- Holds the threaded stem of a swivel caster in the leg of an indoor standing aid.
- The leg is a square steel tube, 30 mm outside with 3 mm walls, lying level. Its underside is the datum.
- The caster has an M12 stem, 15 mm long, which screws in from below. Its shoulder must seat 4 mm below the datum.
- 700 N comes up through the wheels, 27 mm off the stem's axis, in any direction as the caster swivels.
- Nothing may stand above the tube's top.
- The base is welded before the casters go in, and the stem has to stand upright afterwards.
- Quantity: 600 a year.

The load's offset makes 700 N × 27 mm = 19 N m, which a thread in one 3 mm wall would not hold for long. So the boss goes through both walls. Their middles are 27 mm apart, and each weld then takes about 700 N sideways.

It is an 18 mm round bar of S235, which welds easily, sawn to 34 mm: 30 for the tube and 4 below it for the caster's seat. The top is ground flush. Eighteen millimetres leaves 3 mm of steel round the M12 thread and fits easily inside the tube's 24 mm.

The thread is 18 mm deep for the 15 mm stem, so the shoulder seats before the stem runs out of thread. The hole ends 7 mm below the top and keeps water out. It is drilled and tapped after welding, so heat can't pull the thread out of upright.

The model, in build123d:

```python
"""Caster boss. Takes the caster's M12 stem; welded into both walls of the leg, and ground flush on top.

Drawn upside down: the origin lies in the caster's seat, 4 below the leg's underside, and -z runs up through the leg to the flush end.
"""

from math import radians, tan
from build123d import *

BASE_Z, BASE_H = 44, 60
BASE_TOP = BASE_Z + BASE_H
LEG_W = 30
BOSS_D, CASTER_Z = 18, BASE_TOP - 4
BOSS_L = BASE_TOP + LEG_W - CASTER_Z
STEM_L = 15


def outline(corners, about=(0, 0)):
    """A face through the corners, measured from about; a third figure rounds that corner."""
    points = [(c[0] - about[0], c[1] - about[1]) for c in corners]
    turn = sum(a[0] * b[1] - b[0] * a[1] for a, b in zip(points, points[1:] + points[:1]))
    with BuildSketch() as face:
        Polygon(*(points if turn > 0 else points[::-1]), align=None)
        for point, corner in zip(points, corners):
            if len(corner) > 2:
                fillet(face.vertices().sort_by_distance((*point, 0))[0], corner[2])
    return face.sketch


def lathe_profile(corners):
    """(radius, z) corners as a face in the plane of the z axis."""
    return Plane.XZ * outline(corners)


DOWN = (Align.CENTER, Align.CENTER, Align.MAX)


def blind_hole(d, depth):
    """A tapped hole below z = 0: the thread, and the core drill's run-out and point under it."""
    core = {4: 3.3, 5: 4.2, 8: 6.8, 12: 10.2}[d] / 2
    bottom = -depth - d / 2 - 1
    with BuildPart() as hole:
        revolve(lathe_profile([(0, 0), (d / 2, 0), (d / 2, -depth), (core, -depth), (core, bottom), (0, bottom - core * tan(radians(20)))]), Axis.Z)
    return hole.part


with BuildPart() as piece:
    Cylinder(BOSS_D / 2, BOSS_L, align=DOWN)
    add(blind_hole(12, STEM_L + 3), mode=Mode.SUBTRACT)

result = piece.part
```
